The slower of two final ratios in a milling table's feed box ends in this gear. It is driven by a 25-tooth gear of module 1.5, 8 mm wide, which slides endways into mesh. The axes are 48 mm apart.

It must turn as one with a finished hub, 24.04 mm in diameter and 8 mm long, whose own bore is 19 mm. A circlip closes the hub's outer end, so nothing may stand beyond it. The case's roof is 33 mm from the axis.

The most it ever transmits is 14 N m, where a safety pin in the drive breaks. It runs in oil splash, in both directions. Make 200 a year.

The spacing asks for 64 teeth in all at module 1.5, so 39 are left for this gear. Its tip diameter is 61.5 mm, which passes the roof by 2 mm. It is 8 mm wide, like its mate and its hub.

A key would cut into a hub whose wall is only 2.5 mm. I press the gear on instead. The 24 mm bore gives 0.04 mm of grip, about 60 MPa. Over some 7 mm of length that holds 0.12 × 60 × π × 24 × 7 × 12 = 46 N m, three times what it needs. A 0.6 mm chamfer leads the hub in.

The teeth carry 14 / 0.029 = 480 N at most, around 100 MPa at the root. C45 would bear that soft, but the mate slides in endways, so the teeth are hardened and their ends chamfered. It is turned and hobbed, and the bore is ground after hardening.

The part in FreeCAD (millimetres):

```python
"""Clutch wheel."""

import FreeCAD as App
import Part
from FreeCAD import Vector
from math import acos, cos, degrees, pi, radians, sin, tan

Z = Vector(0, 0, 1)
EASE = 0.6  # lead-in of the bores of hardened gears
PRESSURE_ANGLE, BACKLASH = 20, 0.1  # backlash of a pair, in modules
FEED_M = 1.5
FEED_FACE = 8
FEED_SUM = 64
FEED_PAIRS = {"input": (32, 46), "range": (17, 47), "output": (25, 32)}  # teeth of each sliding cluster
CLUTCH_HUB = 24


def polar(r, angle):
    return Vector(r * cos(radians(angle)), r * sin(radians(angle)), 0)


def flank(m, teeth, thin=BACKLASH / 2):
    """Foot, middle and tip of an involute: radius, and half the tooth's angle there."""
    r = m * teeth / 2
    base = r * cos(radians(PRESSURE_ANGLE))
    involute = lambda radius: tan(acos(base / radius)) - acos(base / radius)
    foot, tip = max(base, r - m), r + m
    return [(s, degrees((pi / 2 - thin) / teeth + involute(r) - involute(s))) for s in (foot, (foot + tip) / 2, tip)]


def tooth_arcs(m, teeth, k=0):
    """Flank, tip, flank and root of a tooth; the first stands on +x."""
    side, pitch = flank(m, teeth), 360 / teeth
    arcs = [
        [(r, -a) for r, a in side],
        [(side[2][0], s * side[2][1]) for s in (-1, 0, 1)],
        side[::-1],
        [side[0], (m * (teeth / 2 - 1.25), pitch / 2), (side[0][0], pitch - side[0][1])],
    ]
    return [Part.Arc(*(polar(r, a + k * pitch) for r, a in arc)).toShape() for arc in arcs]


def spur_blank(m, teeth, width, bore):
    """A bored blank, a little larger than the gear. Its ends are chamfered, so that the gear slides into mesh."""
    past = 0.1
    tip, lead = m * (teeth + 2) / 2, m / 2
    profile = [
        (bore / 2 + EASE + past, -past),
        (bore / 2, EASE),
        (bore / 2, width + past),
        (tip - lead - past, width + past),
        (tip + past, width - lead - past),
        (tip + past, lead + past),
        (tip - lead - past, -past),
    ]
    # drawn on -x, where an odd number of teeth leaves a gap for the seam
    points = [Vector(-r, 0, z) for r, z in profile]
    return Part.Face(Part.makePolygon(points + points[:1])).revolve(Vector(0, 0, 0), Z, 360)


def make_clutch_wheel():
    teeth = FEED_SUM - FEED_PAIRS["output"][0]
    outline = Part.Wire([arc for k in range(teeth) for arc in tooth_arcs(FEED_M, teeth, k)])
    gear = Part.Face(outline).extrude(Z * FEED_FACE)
    return gear.common(spur_blank(FEED_M, teeth, FEED_FACE, CLUTCH_HUB))


result = make_clutch_wheel()
Part.show(result)
```
